- This wall braces two uprights in a ball machine and closes the rear of the path down which balls fall. Cables run behind it.
- Datum: floor's top face, centre plane, and the ball's vertical drop line; "behind" is measured from that line, and left and right are as seen from the front.
- Uprights: inner faces at ±56; M5 holes 75 behind, at heights 19.5 and 282.5. Deck underside at 301.5.
- Balls up to 68.6 mm pass between this wall and a tilting deflector, whose rear face comes as near as 14.7 ahead of the drop line.
- Two tilting rails, 3 thick, 21 to 24 each side of centre, sweep back to 76 behind, at heights from 76 to 230.
- A motor 40 wide hangs 33 below the deck, in the centre. Another lies on the floor, its 31.5 can crossing about 9 left of centre and reaching 32.25 up.
- A clip for the launch motors' cables is screwed to this wall's right side, through a window in the upright: M5, 75 behind, at height 127.
- Load: light ball impacts. Dry, dusty.
- Quantity: 3,000 a year.

The ball's path fixes where the wall stands. A 68.6 ball beside the deflector needs the face at least 53.9 behind the drop line. I put it at 60, which leaves 74.7 at the tightest point.

The rails reach further back than that, so they pass through two upright slots, 8 wide for 3 mm rails. The slots run from 65.5 to 254.5 in height and clear the whole sweep. Notches 50 wide at top and bottom let the two motors through, with 4 below the upper one and 4.75 above the lower one's can.

It is 2 mm 5052 aluminium, laser-cut, bent and powder-coated. Balls strike it only lightly, so the lighter metal is enough. Both sides are bent back into 22 mm flanges that lie flat on the uprights. Two M5 press nuts in each turn the wall into a brace that ties the uprights together over almost their full height. A third nut in the right flange takes the cable clip.

CAD program (build123d, mm):

```python
"""Bulkhead. Braces the uprights, keeps the cables from the chute, and is the rear wall of the ball's way past the deflector.

The part is drawn with x to the left, seen from the front, y up from the ground (the floor's top is at 58.5), and z back from the wall's front face, which stands 60 behind the drop line.
BULKHEAD_Y and BULKHEAD_SCREW_Y count from the machine's pan axis, 70 ahead of the drop line.
"""

import math
from build123d import *

DECK_Z = 362
SHEET = 2
PLATE = 3
BEND_R = 2
BEND = SHEET + BEND_R  # outside radius of the frame's bends
PRESS_NUT = {3: (4.2, 6.3, 1.5), 4: (5.4, 7.9, 2), 5: (6.4, 8.7, 2)}  # hole, body, height
P_CLIP = {3: (10, 1.2, 4.4, 9.5), 13: (12, 1.4, 5.3, 14.5)}  # by cable: width, band, hole, from cable to screw
FOOT_H = 25
ROLLER_H = 29.5
FLOOR_Z = FOOT_H + SHEET + ROLLER_H
FLOOR_TOP = FLOOR_Z + SHEET
PAN_MOTOR_R = 57
PAN_CRANK_ANGLE = 60
PAN_CAN_ANGLE = 115
UPRIGHT_X = 56
UPRIGHT_LIP = 22
BULKHEAD_Y, BULKHEAD_Z, BULKHEAD_SCREW_Y, BULKHEAD_SCREW_Z = 130, (66, 354), 145, (78, 341)
BULKHEAD_SLOT_W, BULKHEAD_SLOT_Z = 8, (128, 309)  # the rails' tails swing through it
GEAR_W = 40
GEAR_H = 33
RAIL_X = 21
CLIP_Z = 200


def tan(degrees):
    return math.tan(math.radians(degrees))


def polar(radius, degrees, about=(0, 0)):
    return (about[0] + radius * math.cos(math.radians(degrees)), about[1] + radius * math.sin(math.radians(degrees)))


def fold(plane, a, b, angle, thickness, radius):
    """Adds a bend along the edge a-b of a sheet that lies on plane, to the right of that edge; gives the plane of the flange, with y outward."""
    a, b = plane.from_local_coords(a), plane.from_local_coords(b)
    edge = Plane((a + b) / 2, x_dir=b - a, z_dir=plane.z_dir)
    axis = Axis(edge.origin + edge.z_dir * (radius + thickness if angle > 0 else -radius), edge.x_dir * math.copysign(1, angle))
    section = Face(Wire.make_polygon([a, b, b + edge.z_dir * thickness, a + edge.z_dir * thickness]))
    add(Solid.revolve(section, abs(angle), axis))
    origin = Vertex(edge.origin).rotate(axis, abs(angle)).center()
    return Plane(origin, x_dir=edge.x_dir, z_dir=edge.z_dir.rotate(Axis((0, 0, 0), axis.direction), abs(angle)))


def flange(plane, a, b, angle, length, corners=(3, 3), thickness=SHEET, bend_r=BEND_R):
    """Adds a bend and its flat leg, whose far corners are rounded."""
    leg = fold(plane, a, b, angle, thickness, bend_r)
    with BuildSketch() as outline:
        Rectangle(math.dist(a, b), length, align=(Align.CENTER, Align.MIN))
        for end, radius in zip((0, -1), corners):
            fillet(outline.vertices().group_by(Axis.Y)[-1].sort_by(Axis.X)[end], radius)
    extrude(leg * outline.sketch, thickness, dir=leg.z_dir)
    return leg


def holes(places, diameter, depth=SHEET + 1):
    with Locations(*places):
        Hole(diameter / 2, depth)


def facing(origin, z_dir, x_dir=None):
    return Plane(origin, x_dir=x_dir or ((0, 1, 0) if z_dir[0] else (1, 0, 0)), z_dir=z_dir).location


PAN_MOTOR = facing((*polar(PAN_MOTOR_R, PAN_CRANK_ANGLE), FLOOR_TOP), (0, 0, -1), (*polar(-1, PAN_CAN_ANGLE), 0))
BULKHEAD = facing((0, BULKHEAD_Y, 0), (0, 1, 0), (-1, 0, 0))
BULKHEAD_SCREWS = [facing((side * UPRIGHT_X, BULKHEAD_SCREW_Y, z), (side, 0, 0)) for side in (-1, 1) for z in BULKHEAD_SCREW_Z]
MOTOR_CLIP = facing((UPRIGHT_X, BULKHEAD_SCREW_Y, CLIP_Z), (1, 0, 0), (0, 0, -1))
MOTOR_CLIP_SCREW = MOTOR_CLIP * Pos(P_CLIP[13][3], 0, 0)

x, (low, high) = UPRIGHT_X - BEND, BULKHEAD_Z
can_x = PAN_MOTOR.position.X + (BULKHEAD_Y - PAN_MOTOR.position.Y) / tan(PAN_CAN_ANGLE)
with BuildPart() as bulkhead:
    with BuildSketch():
        with Locations((0, low)):
            Rectangle(2 * x, high - low, align=(Align.CENTER, Align.MIN))
        with Locations((0, DECK_Z - SHEET), (-can_x, FLOOR_TOP)):
            RectangleRounded(GEAR_W + 10, 2 * GEAR_H + 8, 5, mode=Mode.SUBTRACT)  # pass the feed motor and the pan motor
        with Locations(*[(s * (RAIL_X + PLATE / 2), sum(BULKHEAD_SLOT_Z) / 2) for s in (-1, 1)]):
            SlotCenterToCenter(BULKHEAD_SLOT_Z[1] - BULKHEAD_SLOT_Z[0], BULKHEAD_SLOT_W, rotation=90, mode=Mode.SUBTRACT)
    extrude(amount=SHEET)
    for s in (-1, 1):
        flange(Plane.XY, *[(s * x, z) for z in BULKHEAD_Z[::-s]], 90, UPRIGHT_LIP)
    holes([BULKHEAD.inverse() * p for p in BULKHEAD_SCREWS + [MOTOR_CLIP_SCREW]], PRESS_NUT[5][0])

result = bulkhead.part
```
